Two of these members, 424 mm apart, join the cutter hood of a 155 kg mower to its rear axle. Each starts at the rear face of a 40 mm square cross member and ends at the front of the axle beam, 346 mm behind it. The beam's front lip stops 14 mm above the member's underside, so 3 mm gussets are welded to both sides of the member's last 38 mm and run on under the beam. An engine deck lies on top from 65 to 221 mm behind the start. A 13 mm cable sleeve is clipped to the inner side at 78, 178 and 278 mm with M4 screws. Brackets for the drive and the height screw are welded to the right one. The front axle carries 630 N, up to 408 mm ahead of the start; allow three times that for shocks. The machine works outdoors and is washed. 800 are needed a year.

The front axle's load bends the pair by at most 630 × 0.408 = 257 N m at their front ends, if I ignore the weight ahead that relieves it. Shared evenly, that is 129 N m each. A 40 × 40 × 2 mm square tube has a section modulus of about 3,500 mm³, so it sees 37 MPa there, or 110 MPa in a threefold shock. With the weight still ignored, the bending grows toward the rear ends, 754 mm behind the axle: 630 × 0.754 = 475 N m for the pair, which is 68 MPa, or 204 MPa in a shock. S235 yields at 235 MPa, so the tube holds there too, and the weight ahead lowers the true figure.

The tube matches the cross member's 40 mm, so the ends meet face to face, and its flat top takes the deck without packing. Both ends are sawn square at 346 mm and welded. At the rear the lowest 14 mm has no beam to meet, so the gussets carry the bending there.

The three M4 threads go through one side wall only, at half height, where vertical bending causes almost no stress. Two millimetres hold barely three turns of thread, enough for a cable clip. Because the holes are on the centre line, the same piece turned over serves the other side.

CAD program (CadQuery, mm):

```python
"""Rail. z runs rearward from its front end, and x points to its inner side.

BEAM_Y, HOOD_REAR, RAIL_START and RAIL_CLIPS count rearward from a datum 22 mm ahead of that end.
"""

import cadquery as cq

TUBE, TUBE_WALL, TUBE_R = 40, 2, 4  # square tube: side, wall, outer corner radius
BEAM_Y = (368, 488)
HOOD_REAR = -18
RAIL_START = HOOD_REAR + TUBE
CLIP_THREAD = 4
RAIL_CLIPS = (100, 200, 300)


def square_bar(size, r, length):
    return cq.Workplane("XY").rect(size, size).extrude(length).edges("|Z").fillet(r)


def square_tube(size, wall, r, length):
    return square_bar(size, r, length).cut(square_bar(size - 2 * wall, r - wall, length))


clip_holes = (
    cq.Workplane("YZ")
    .pushPoints([(0, y - RAIL_START) for y in RAIL_CLIPS])
    .circle(CLIP_THREAD / 2)
    .extrude(TUBE)
)

rail = square_tube(TUBE, TUBE_WALL, TUBE_R, BEAM_Y[0] - RAIL_START).cut(clip_holes)

result = rail
```
